We need the piece that joins a servo motor to a gearhead, 800 a year. z = 0 is the gearhead's rear face, minus toward the motor, y up.

The gearhead offers a 50 mm spigot, 6 mm long, four M4 threads on a 61 mm circle at 0°, 90°, 180° and 270°, and a 4 mm pin at 202.5° on that circle, standing 5 mm proud. The motor's face lies at z −32. It has a 70 mm pilot, 3 mm long, and four M5 holes at 45° on a 90 mm circle. Both axes must agree closely.

Between them turns a clamp on the motor's shaft, within 46 mm diameter. Its screw lies at x 16, z −16 and is tightened from above with a 4 mm hexagon key when the motor is in place. Splash water must stay out afterwards. The motor's torque is 1 N m. Space: 100 mm square.

The motor's axis depends on two bores, 50 mm on the spigot and 70 mm for the pilot, so both are bored in one set-up. The rest is prismatic and is milled from 6061 plate, then anodised. A casting would need tooling and the same boring.

The body is 90 mm square and 29 mm long, which puts metal round the M5 threads at the corners. A 72 mm waist, 3 mm long, meets the gearhead. The 50 mm bore runs on to the motor's pilot and leaves 2 mm round the turning clamp.

The four M4 screws are sunk from the motor side with 17 mm of metal under their heads, so nothing stands in the motor's way. The pin's hole is 4.2 mm: the pin only clocks the piece, and the spigot centres it.

An M8 threaded hole in the top, drilled 6.8 mm, lets the key through to the clamp screw and then takes a plug. The plug and both end faces are fitted with sealant, as a dry thread and bare flat joints would let splash water in.

CAD program (CadQuery, mm):

```python
"""Motor adapter."""

import math
import cadquery as cq

BREAK = 0.3  # broken edges
LEAD = 0.5  # lead-in chamfers
DRILL_POINT = 140
PITCH = {4: 0.7, 5: 0.8, 6: 1, 8: 1.25}
CLEARANCE = {4: 4.5, 5: 5.5}
COUNTERBORE = {4: 7.5, 5: 9}
DOWEL_FREE = 4.2  # drill for the holes that go over it: a dowel only clocks a piece, and the pilot alone centres it
FRAME = 90
FRAME_CORNER = 5
REAR_END_AT = -98
WAIST_D, WAIST_L = 72, 3
WAIST_SEAM = 0.4  # width and depth of the seam at the waist's root
ADAPTER_L = 29
MOTOR_CIRCLE, MOTOR_SCREW = 90, 5  # the 80 mm flange of servo motors of 400 to 750 W
CORNER_ANGLES = [45, 135, 225, 315]  # of the threads for the motor's screws
ADAPTER_BORE = 50
ADAPTER_CIRCLE = 61
ADAPTER_SCREWS = 4
ADAPTER_SCREW_D = 4
ADAPTER_GRIP = 17
ADAPTER_DOWEL_L, ADAPTER_DOWEL_IN, ADAPTER_DOWEL_ANGLE = 12, 7, 202.5
MOTOR_PILOT_D, MOTOR_PILOT_L = 70, 4  # H7, for the 80 mm servo flange
MOTOR_THREAD_L = 12
ACCESS_PLUG, ACCESS_PLUG_L, ACCESS_DEPTH = 8, 8, 30  # the way to the clamp screw
CLAMP_AT = -107
CLAMP_W = 14
CLAMP_OFFSET = 16
CLAMP_MIDDLE_AT = CLAMP_AT - CLAMP_W / 2


def thread_length(d, engaged):
    """A thread runs two pitches past its screw's tip."""
    return engaged + 2 * PITCH[d]


ACCESS_THREAD_L = thread_length(ACCESS_PLUG, ACCESS_PLUG_L)


def on_circle(circle_d, angles):
    return [(circle_d / 2 * math.cos(math.radians(a)), circle_d / 2 * math.sin(math.radians(a))) for a in angles]


def evenly(count):
    return [360 * k / count for k in range(count)]


def face(z, toward):
    """The plane of the face at z that looks toward the "output" or the "motor"; its own +Z leaves the metal."""
    return cq.Plane((0, 0, z), (1, 0, 0), (0, 0, 1 if toward == "output" else -1))


def placed(tool, plane, points):
    """Copies of a tool at points on a plane."""
    return cq.Workplane(plane).pushPoints(points).eachpoint(lambda loc: tool.moved(loc), True)


def point_length(d):
    return d / 2 / math.tan(math.radians(DRILL_POINT / 2))


def blind_hole(d, length, drill_d, drilled):
    """A chamfered hole of d by length at the mouth of a deeper drilled one, down from z = 0."""
    step = [(drill_d / 2, -length), (d / 2, -length)] if drill_d < d else []
    return (
        cq.Workplane("XZ")
        .polyline([(0, 0), (0, -drilled - point_length(drill_d)), (drill_d / 2, -drilled), *step, (d / 2, -BREAK), (d / 2 + BREAK, 0)])
        .close()
        .revolve(360, (0, 0), (0, 1))
        .val()
    )


def tapped_hole(d, length, drilled):
    return blind_hole(d, length, round(d - PITCH[d], 1), drilled)


def free_hole(depth):
    """Goes over a dowel that stands out by depth."""
    return blind_hole(DOWEL_FREE, depth + 0.5, DOWEL_FREE, depth + 0.5)


back = -WAIST_L - ADAPTER_L
adapter = (
    cq.Workplane("XY", origin=(0, 0, back))
    .box(FRAME, FRAME, ADAPTER_L, centered=(True, True, False))
    .edges("|Z").fillet(FRAME_CORNER)
    .faces("<Z or >Z").edges().chamfer(BREAK)
    .faces(">Z").workplane().circle(WAIST_D / 2 - WAIST_SEAM).extrude(WAIST_SEAM)
    .faces(">Z").workplane().circle(WAIST_D / 2).extrude(WAIST_L - WAIST_SEAM)
)

room = (
    cq.Workplane("XZ")
    .polyline([
        (0, 0),
        (ADAPTER_BORE / 2 + LEAD, 0),
        (ADAPTER_BORE / 2, -LEAD),
        (ADAPTER_BORE / 2, back + MOTOR_PILOT_L),
        (MOTOR_PILOT_D / 2, back + MOTOR_PILOT_L),
        (MOTOR_PILOT_D / 2, back + LEAD),
        (MOTOR_PILOT_D / 2 + LEAD, back),
        (0, back),
    ])
    .close()
    .revolve(360, (0, 0), (0, 1))
)
adapter = adapter.cut(room)

corners = on_circle(MOTOR_CIRCLE, CORNER_ANGLES)
motor_thread = tapped_hole(MOTOR_SCREW, MOTOR_THREAD_L, drilled=ADAPTER_L + 1)
adapter = adapter.cut(placed(motor_thread, face(back, "motor"), corners))
countersink = cq.Solid.makeCone(MOTOR_SCREW / 2, 0, MOTOR_SCREW / 2, dir=cq.Vector(0, 0, -1))
adapter = adapter.cut(placed(countersink, face(-WAIST_L, "output"), corners))

adapter = (
    adapter.copyWorkplane(cq.Workplane(face(back, "motor")))
    .pushPoints(on_circle(ADAPTER_CIRCLE, evenly(ADAPTER_SCREWS)))
    .cboreHole(CLEARANCE[ADAPTER_SCREW_D], COUNTERBORE[ADAPTER_SCREW_D], -back - ADAPTER_GRIP)
)

dowel_hole = free_hole(ADAPTER_DOWEL_L - ADAPTER_DOWEL_IN)
adapter = adapter.cut(placed(dowel_hole, face(0, "output"), on_circle(ADAPTER_CIRCLE, [ADAPTER_DOWEL_ANGLE])))

access = cq.Plane((CLAMP_OFFSET, FRAME / 2, CLAMP_MIDDLE_AT - REAR_END_AT), (1, 0, 0), (0, 1, 0))
access_hole = tapped_hole(ACCESS_PLUG, ACCESS_THREAD_L, drilled=ACCESS_DEPTH)
adapter = adapter.cut(placed(access_hole, access, [(0, 0)]))

result = adapter
```
